A camera turns on its base because a motor's pinion walks round this fixed gear. The gear is also the bearing for the hollow spindle at the centre.

- Pinion: nylon, 18 teeth, module 0.5, 20 degrees, on an axis 18 mm from the centre. Its teeth start 0.9 mm above the deck's top face and reach up past the gear. The ratio is 3:1.
- Torque at the gear: up to 0.088 N m, in short slow moves.
- Spindle: ABS, 17.9 to 18.0 mm across, turning inside the gear over its full height above the deck.
- Deck: a zinc plate 1.8 mm thick with a 21.2 mm hole and three slots 3.2 mm wide out to radius 12.4 mm. The gear rests on its top face. Nothing may stand out below the plate.
- The turning plate runs 4.3 mm above the deck's top face and keeps the gear from lifting out.
- Greased, indoors, -20 to 45 °C. 100,000 a year.

Tooth and bearing in one piece call for a plastic that slides well against both nylon and ABS, so I mould it in acetal. The ratio gives 54 teeth, with a pitch radius of 13.5 mm. The tooth force is 0.088 / 0.0135 = 6.5 N, and I make the face 4 mm wide, which leaves 0.3 mm under the turning plate. The pinion meets the upper 3.1 mm of it. With a Lewis factor of 0.41 the stress at the tooth root is 6.5 / (3.1 × 0.5 × 0.41) = 10 MPa, which is low for acetal.

The bore is 18.2 mm, a running fit on the spindle. Between bore and tooth roots 3.7 mm of material remains.

Below the teeth a 21 mm hub with three 3 mm keys drops into the deck. It is 1.6 mm long, 0.2 mm short of the plate's thickness, so it can't stand out below. The keys end at radius 12.3 mm, inside the tooth roots, so the toothed disc covers them and rests flat on the deck. The rims of the bore are chamfered by 0.3 mm to lead the spindle in.

CAD program (build123d, mm):

```python
"""Pan wheel."""

import math
from build123d import *

DRAFT = 1
SLIM_DRAFT = 0.55
RUN = 0.2
MODULE = 0.5
WHEEL_TEETH = 54
BACKLASH = 0.14
DECK_T = 1.8
SPINDLE_D = 18
WHEEL_FACE, WHEEL_HUB_D, WHEEL_KEY = 4, 21, (3, 12.3)


def lean(height, angle=SLIM_DRAFT):
    return abs(height) * math.tan(math.radians(angle))


def post(places, root, end, d, draft=DRAFT, mode=Mode.ADD, plane=Plane.XY):
    """Round bosses along z, d across at their free end and wider at the root."""
    radii = (d / 2 + lean(end - root, draft), d / 2)[:: 1 if end > root else -1]
    with Locations(*[plane.location * Pos(*at, (root + end) / 2) for at in places]):
        Cone(*radii, abs(end - root), mode=mode) if draft else Cylinder(d / 2, abs(end - root), mode=mode)


def hole(places, z0, z1, d, plane=Plane.XY):
    post(places, z0, z1, d, 0, Mode.SUBTRACT, plane)


def gear(teeth, span=None, hub_r=0):
    """Involute teeth, 20 degrees, with round roots and a tooth on +x; span gives the first and last tooth of a sector."""
    pitch_r, step = MODULE * teeth / 2, 360 / teeth
    base_r, foot_r, root_r, tip_r = pitch_r * math.cos(math.radians(20)), pitch_r - 0.9 * MODULE, pitch_r - 1.35 * MODULE, pitch_r + MODULE
    involute = lambda r: math.degrees(math.tan(a := math.acos(min(base_r / r, 1))) - a)
    half = lambda r: math.degrees((math.pi * MODULE - BACKLASH) / 4 / pitch_r) + involute(pitch_r) - involute(r)
    at = lambda r, a: (r * math.cos(math.radians(a)), r * math.sin(math.radians(a)))
    flank_r = max(base_r, foot_r)
    numbers = range(span[0], span[1] + 1) if span else range(teeth)
    with BuildSketch() as sketch:
        with BuildLine():
            for k in numbers:
                for side in (-1, 1):
                    ThreePointArc(*[at(r, k * step + side * half(r)) for r in (flank_r, pitch_r, tip_r)])
                Line(at(tip_r, k * step - half(tip_r)), at(tip_r, k * step + half(tip_r)))
                if not span or k < span[1]:
                    ThreePointArc(at(flank_r, k * step + half(flank_r)), at(root_r, (k + 0.5) * step), at(flank_r, (k + 1) * step - half(flank_r)))
            if span:
                first, last = span[0] * step - half(flank_r), span[1] * step + half(flank_r)
                Line(at(flank_r, first), at(hub_r, first - 55))
                ThreePointArc(at(hub_r, first - 55), at(hub_r, (first + last) / 2 + 180), at(hub_r, last + 55))
                Line(at(hub_r, last + 55), at(flank_r, last))
        make_face()
    return sketch.sketch


def wheel_hub(z, more=0):
    with BuildSketch(Plane.XY.offset(z)) as hub:
        Circle((WHEEL_HUB_D + more) / 2)
        with PolarLocations(WHEEL_KEY[1] - 1.5, 3):
            Rectangle(3 + more, WHEEL_KEY[0] + more)
    return hub.sketch


with BuildPart() as wheel:
    extrude(gear(WHEEL_TEETH), WHEEL_FACE, dir=(0, 0, 1))
    extrude(wheel_hub(0), -DECK_T + 0.2)
    hole([(0, 0)], -DECK_T, WHEEL_FACE, SPINDLE_D + RUN)  # bearing for the spindle
    chamfer(wheel.edges().filter_by(GeomType.CIRCLE).filter_by(lambda e: e.is_closed), 0.3)

result = wheel.part
```
